Needed: the upper housing section of a small steering servo, 20,000 a year, for a dusty, splashed car. It closes the gear room, holds the upper ends of the shafts and carries the mounting lugs. Datum: housing centre, z up from the heads of the case screws, 0.15 below its bottom, mm.

- Lower section: seam z 11.2, outline 40.5×20.5; its deck rises inside to z 14.3, 1.05 in from the outline and cut back to 2.15 from each screw's axis.
- Four 2 mm thread-forming screws from below at (±17.7, ±7.8), tips at z 21.4.
- Output bearing 10×3, with lip seals, at (10.7, 0), z 21.5–24.5, 194 N sideways; a 6 mm shaft passes out.
- Pin bushes from z 22.65, leading edges chamfered 0.15: 2.6×1.8 with a 4.4×1.25 collar at (0.96, 2.25), 105 N; 2.6×1.8 at (−5.32, 2.80), 45 N. The pins end at z 24.5.
- A gear round the first pin sweeps 9.7 diameter, z 20.65–22.55.
- Mounting: grommet holes 4.5 on 49×10, open at the ends, underside z 16.2.
- Label 10.2×15 on the roof.
- Housing no higher than z 28.

The roof has to hold a bearing and two pins in line, so I want a plastic that keeps its size in damp: PBT with 30% glass, moulded, with 1.5° of draft outside.

The bearing seat is 9.98 mm, a light press on the 10 mm ring, with a 1.1 mm wall. That wall would reach 6.1 mm from the shaft, and the gear beside it comes to within 5.2 mm. I cut a 48° window for the gear, up to z 22.75, so the wall is whole at the balls' centre height of 23.0.

The bushes sit in bosses with 0.9 mm walls, tied to each other and to the bearing seat by ribs. Between the bore's lead-in and its own chamfer the collar bears on 0.9 mm of its length, which brings the pin's pressure down to 105/(4.4 × 0.9) = 26.5 MPa.

The screws run clear for 4 mm, then cut 6.2 mm of thread in 1.7 mm holes. The lugs are 2.5 mm thick, with a small gusset in the middle and a blend at the root. The roof is 1.1 mm and follows the outside, with raised bumps over the pins.

Plastic on plastic alone, the seam would let splashes in: the deck's 3.1 mm overlap slows dust, but doesn't stop water. So a 0.5 mm bead of neutral-cure silicone goes round the seam as the housing is closed over the gears. It passes inside the screw holes, on the 0.9 mm of land there, because water can creep up those holes from below. The silicone is a low-volatile electronics grade, since its vapour could foul the motor's brushes. It has to stay soft for half an hour, because the circuit board is soldered in from below before the screws squeeze the bead flat. Whoever opens the housing later has to lay a new bead.

The part in CadQuery (millimetres):

```python
"""Top case."""

import math

import cadquery as cq


def polar(origin, radius, angle):
    return origin[0] + radius * math.cos(math.radians(angle)), origin[1] + radius * math.sin(math.radians(angle))


def bearing_of(a, b):
    return math.degrees(math.atan2(b[1] - a[1], b[0] - a[0]))


def pitch_r(module, teeth):
    return module * teeth / 2


LENGTH, WIDTH, HEIGHT = 40.5, 20.5, 25.4
CORNER_R = 1.5
DRAFT, TOP_DRAFT = 1.0, 1.5
HIGH_SEAM = 11.2  # sealed with a 0.5 bead of silicone, which passes inside the screw holes
SEAM_BREAK, ROOT_R = 0.12, 0.3
INSIDE_R = 0.35
WALL = 1.0
ROOF_Z = 24.7
ROOF_LINE = [(-LENGTH / 2, 23.5), (-7.8, ROOF_Z), (9.8, ROOF_Z), (LENGTH / 2, 23.1)]
ROOF_BLEND_R, ROOF_EDGE_R = 15.0, 1.0
ROOF_WALL = 1.1
BOSS_TOP_R, BOSS_STEP, BOSS_CONE_R, BOSS_FOOT_R, BOSS_FOOT_Z = 5.3, 0.25, 5.5, 8.3, 23.1
BUMP_D = 3.8
PAD_X, PAD_L, PAD_W = -11.6, 12.2, 16.8
PAD_CORE = (7.2, 14.0)
LABEL_X, LABEL_L, LABEL_W, LABEL_R, LABEL_T = -11.8, 10.2, 15.0, 0.3, 0.2
LUG_SPAN, LUG_W, LUG_Z, LUG_T, LUG_R = 54.8, 18.2, 16.2, 2.5, 1.0
MOUNT_X, MOUNT_Y, MOUNT_D = 49.0, 10.0, 4.5  # standard servo bay: four grommet holes on 49 x 10
MOUNT_GAP, MOUNT_SEAT_D, MOUNT_SEAT_DEPTH = 3.6, 6.4, 0.25
GUSSET_W, GUSSET_TIP, GUSSET_H, GUSSET_TIP_H, GUSSET_EDGE_R = 1.4, 24.6, 1.2, 0.45, 0.35
LEAD_IN = 0.3
SCREW_X, SCREW_Y = 17.7, 7.8
SCREWS = [(i * SCREW_X, j * SCREW_Y) for i in (1, -1) for j in (1, -1)]
SCREW_L = 20.0
SCREW_HEAD_H = 1.4
SCREW_CLEAR_D, SCREW_PILOT_D = 2.3, 1.7
SCREW_POST_R = 2.05
PINION_2, WHEEL_3 = pitch_r(0.3, 11), pitch_r(0.3, 31)
PINION_3, WHEEL_4 = pitch_r(0.4, 11), pitch_r(0.4, 39)
OUTPUT = (10.7, 0.0)
CENTRE = polar(OUTPUT, PINION_3 + WHEEL_4, 167)
REAR = polar(CENTRE, PINION_2 + WHEEL_3, 175)
END_PLAY = 0.2  # the output, and the gears of each pin, float by this
GEAR_3_Z = 17.85
PINION_3_L = 4.7
CENTRE_BORE = 1.6
BUSH_D = 2.6
BUSH_L = 1.8
BUSH_PRESS = 0.03
BUSH_COLLAR_D, BUSH_COLLAR_L = 4.4, 1.25  # the centre pin's upper bush takes the most load
BUSH_Z = GEAR_3_Z + PINION_3_L + END_PLAY / 2
BUSH_BOSS_Z, BUSH_BOSS_WALL, PIN_POCKET_Z = BUSH_Z + 0.1, 0.9, BUSH_Z + BUSH_L + 0.2
BEARING_D = 10.0
BEARING_B = 3.0
ROOF_SEAT_D = BEARING_D - 0.02
OUTER_RING_BORE = 8.8
TOP_BEARING_Z = 21.5
RING_RELIEF, SEAT_WALL, WINDOW_ANGLE = 0.15, 1.1, 48  # the third wheel passes the seat's wall in a window that ends under the balls
SHAFT_HOLE_D = 6.3


def lean(height):
    """What the draft takes off a wall over this height."""
    return height * math.tan(math.radians(DRAFT))


def level(z, at=(0, 0)):
    return cq.Workplane("XY", origin=(*at, z))


def cylinder(at, z, radius, height):
    return level(z, at).circle(radius).extrude(height)


def cone(at, z, bottom_r, top_r, height):
    return cq.Workplane(obj=cq.Solid.makeCone(bottom_r, top_r, height, cq.Vector(*at, z)))


def side_view(drop):
    """The case from the side, with its roof lowered by drop."""
    (x0, z0), *_, (x1, z1) = ROOF_LINE
    points = [(x0 - 1, 0), (x1 + 1, 0), (x1 + 1, z1 - drop), *[(x, z - drop) for x, z in ROOF_LINE[::-1]], (x0 - 1, z0 - drop)]
    view = cq.Sketch().polygon(points + points[:1]).vertices(">Y").fillet(ROOF_BLEND_R)
    return cq.Workplane("XZ").placeSketch(view).extrude(WIDTH, both=True)


def roof_rim(part):
    roof = part.faces().filter(lambda f: f.normalAt().z > 0.9).vals()
    edges = [e for f in roof for e in f.Edges()]
    return part.newObject([e for e in edges if sum(e.isSame(g) for g in edges) == 1])


def pad_outline(grow):
    """The label pad with the rear pin's bump, set out by grow."""
    side = PAD_X + PAD_L / 2 + grow
    corners = cq.selectors.BoxSelector((side - 0.1, REAR[1] - BUMP_D, -1), (side + 0.1, REAR[1] + BUMP_D, 1))
    return (
        cq.Sketch()
        .push([(PAD_X, 0)])
        .rect(PAD_L + 2 * grow, PAD_W + 2 * grow)
        .reset()
        .vertices()
        .fillet(0.8 + grow)
        .reset()
        .push([REAR])
        .circle(BUMP_D / 2 + grow)
        .reset()
        .clean()
        .vertices(corners)
        .fillet(0.6 - grow)
        .reset()
    )


def top_skin():
    """The top case as a solid block: roof, label pad, pin bumps and shaft boss."""
    outline = cq.Sketch().rect(LENGTH, WIDTH).vertices().fillet(CORNER_R).reset()
    skin = level(HIGH_SEAM).placeSketch(outline).extrude(ROOF_Z + 0.1 - HIGH_SEAM, taper=TOP_DRAFT)
    skin = skin.intersect(side_view(0))
    skin = roof_rim(skin).fillet(ROOF_EDGE_R)
    skin = skin.faces("<Z").edges().chamfer(SEAM_BREAK)

    depth = 2.2
    grow = depth * math.tan(math.radians(3 * DRAFT))
    pad = (
        level(HEIGHT)
        .placeSketch(pad_outline(0), pad_outline(grow).moved(cq.Location((0, 0, -depth))))
        .loft()
        .faces(">Z")
        .edges()
        .fillet(ROOT_R)
    )
    bump = cone(CENTRE, HEIGHT - depth, BUMP_D / 2 + grow, BUMP_D / 2, depth).faces(">Z").edges().fillet(ROOT_R)
    skin = skin.union(pad).union(bump)

    def at_root(edge):
        c = edge.Center()
        return -18.5 < c.x < 3.5 and abs(c.y) < 8.55 and c.z > 23 and edge.BoundingBox().zmax < ROOF_Z + 0.05

    skin = skin.edges().filter(at_root).fillet(ROOT_R)

    boss = cylinder(OUTPUT, BOSS_FOOT_Z, BOSS_TOP_R, HEIGHT - BOSS_FOOT_Z).faces(">Z").edges().fillet(BOSS_STEP / 2)
    foot = cone(OUTPUT, BOSS_FOOT_Z, BOSS_FOOT_R, BOSS_CONE_R, HEIGHT - BOSS_STEP - BOSS_FOOT_Z)
    return skin.union(foot).union(boss)


def top_room():
    """The room inside the top case, round the bearing seat and the bush bosses.."""
    ceiling, seat_top, mouth = ROOF_Z - ROOF_WALL, TOP_BEARING_Z + BEARING_B, TOP_BEARING_Z - LEAD_IN
    window = bearing_of(OUTPUT, CENTRE)

    # the outline of the case, less the four screw corners
    post = 10 + 2 * SCREW_POST_R
    outline = (
        cq.Sketch()
        .rect(LENGTH - 2 * WALL, WIDTH - 2 * WALL)
        .rarray(2 * (SCREW_X + 5), 2 * (SCREW_Y + 5), 2, 2)
        .rect(post, post, mode="s")
        .reset()
        .vertices(cq.selectors.BoxSelector((-SCREW_X, -SCREW_Y, -1), (SCREW_X, SCREW_Y, 1)))
        .fillet(SCREW_POST_R)
        .reset()
    )
    room = level(HIGH_SEAM).placeSketch(outline).extrude(ceiling - HIGH_SEAM + 0.1, taper=DRAFT)
    room = room.intersect(side_view(ROOF_WALL))
    room = roof_rim(room).fillet(INSIDE_R)

    # cores out the label pad
    room = room.union(level(ceiling + 0.3 - 2, (PAD_X, 0)).rect(*PAD_CORE).extrude(2).edges("|Z").fillet(0.8))

    room = room.cut(cylinder(OUTPUT, mouth, BEARING_D / 2 + SEAT_WALL, 3))
    sector = (
        level(BUSH_BOSS_Z - 2, OUTPUT)
        .lineTo(*polar((0, 0), BEARING_D, window - WINDOW_ANGLE / 2))
        .threePointArc(polar((0, 0), BEARING_D, window), polar((0, 0), BEARING_D, window + WINDOW_ANGLE / 2))
        .close()
        .extrude(2)
    )
    room = room.union(sector)

    # the bosses, tied to each other and to the seat
    for at, d, toward in ((CENTRE, BUSH_COLLAR_D, OUTPUT), (REAR, BUSH_D, CENTRE)):
        tie = (
            cq.Workplane("XY")
            .box(4.5, 2, 2, centered=(False, True, False))
            .rotate((0, 0, 0), (0, 0, 1), bearing_of(at, toward))
            .translate((*at, BUSH_BOSS_Z))
        )
        room = room.cut(cylinder(at, BUSH_BOSS_Z, d / 2 + BUSH_BOSS_WALL, 2).union(tie))

    for at, d, length in ((CENTRE, BUSH_COLLAR_D, BUSH_COLLAR_L), (CENTRE, BUSH_D, BUSH_L), (REAR, BUSH_D, BUSH_L)):
        room = room.union(cylinder(at, BUSH_Z, (d - BUSH_PRESS) / 2, length))
        room = room.union(cone(at, BUSH_Z, d / 2 + 0.2, (d - BUSH_PRESS) / 2, 0.2))
    for at in (CENTRE, REAR):
        room = room.union(cylinder(at, PIN_POCKET_Z - 1, CENTRE_BORE / 2 + 0.15, 1))

    return (
        room.union(cylinder(OUTPUT, seat_top - 4, ROOF_SEAT_D / 2, 4))
        .union(cylinder(OUTPUT, seat_top, OUTER_RING_BORE / 2 - 0.2, RING_RELIEF))
        .union(cone(OUTPUT, mouth, ROOF_SEAT_D / 2 + LEAD_IN, ROOF_SEAT_D / 2, LEAD_IN))
    )


def make_top_case():
    lug_top = LUG_Z + LUG_T
    lugs = (
        level(LUG_Z)
        .rect(LUG_SPAN, LUG_W)
        .extrude(LUG_T)
        .edges("|Z")
        .fillet(LUG_R)
        .cut(level(LUG_Z).rarray(MOUNT_X, MOUNT_Y, 2, 2).circle(MOUNT_D / 2).extrude(LUG_T))
        .cut(level(LUG_Z).rarray(LUG_SPAN, MOUNT_Y, 2, 2).rect(LUG_SPAN - MOUNT_X, MOUNT_GAP).extrude(LUG_T))
    )

    # the walls under the lugs draw downward
    foot, head = LENGTH / 2 + 0.03, LENGTH / 2 + 0.03 + lean(LUG_Z - HIGH_SEAM)
    walls = (
        cq.Workplane("XZ")
        .polyline([(-foot, HIGH_SEAM + 0.3), (foot, HIGH_SEAM + 0.3), (head, LUG_Z), (-head, LUG_Z)])
        .close()
        .extrude(LUG_W / 2, both=True)
    )

    # the lugs blend into the end walls
    wall = LENGTH / 2 - (lug_top - HIGH_SEAM) * math.tan(math.radians(TOP_DRAFT))
    blend = (
        cq.Workplane("XZ")
        .moveTo(wall - ROOT_R, lug_top - ROOT_R)
        .lineTo(wall + ROOT_R, lug_top - ROOT_R)
        .lineTo(wall + ROOT_R, lug_top)
        .threePointArc(polar((wall + ROOT_R, lug_top + ROOT_R), ROOT_R, 225), (wall, lug_top + ROOT_R))
        .lineTo(wall - ROOT_R, lug_top + ROOT_R)
        .close()
        .extrude(WIDTH / 2 - CORNER_R, both=True)
    )

    gusset = (
        cq.Workplane("XZ")
        .polyline([
            (wall - 0.4, lug_top - 0.5),
            (GUSSET_TIP, lug_top - 0.5),
            (GUSSET_TIP, lug_top + GUSSET_TIP_H),
            (wall - 0.4, lug_top + GUSSET_H),
        ])
        .close()
        .extrude(GUSSET_W / 2, both=True)
        .edges()
        .filter(lambda e: e.Center().x > wall and e.Center().z > lug_top - 0.4)
        .fillet(GUSSET_EDGE_R)
    )

    case = top_skin().union(lugs).union(walls)
    for rib in (blend, gusset):
        case = case.union(rib).union(rib.mirror("YZ"))

    seats = level(lug_top - MOUNT_SEAT_DEPTH).rarray(MOUNT_X, MOUNT_Y, 2, 2).circle(MOUNT_SEAT_D / 2).extrude(MOUNT_SEAT_DEPTH)
    label = (
        level(HEIGHT - LABEL_T, (LABEL_X, 0))
        .rect(LABEL_L + 0.2, LABEL_W + 0.2)
        .extrude(LABEL_T)
        .edges("|Z")
        .fillet(LABEL_R)
    )
    case = case.cut(seats).cut(label).cut(top_room())
    case = case.cut(cylinder(OUTPUT, HEIGHT - 2, SHAFT_HOLE_D / 2, 2))

    for at in SCREWS:  # clear for 4, then the pilot hole
        case = case.cut(cone(at, HIGH_SEAM, SCREW_CLEAR_D / 2, SCREW_CLEAR_D / 2 - lean(4), 4))
        case = case.cut(cylinder(at, HIGH_SEAM, SCREW_PILOT_D / 2, SCREW_HEAD_H + SCREW_L + 0.6 - HIGH_SEAM))
    return case


result = make_top_case()
```
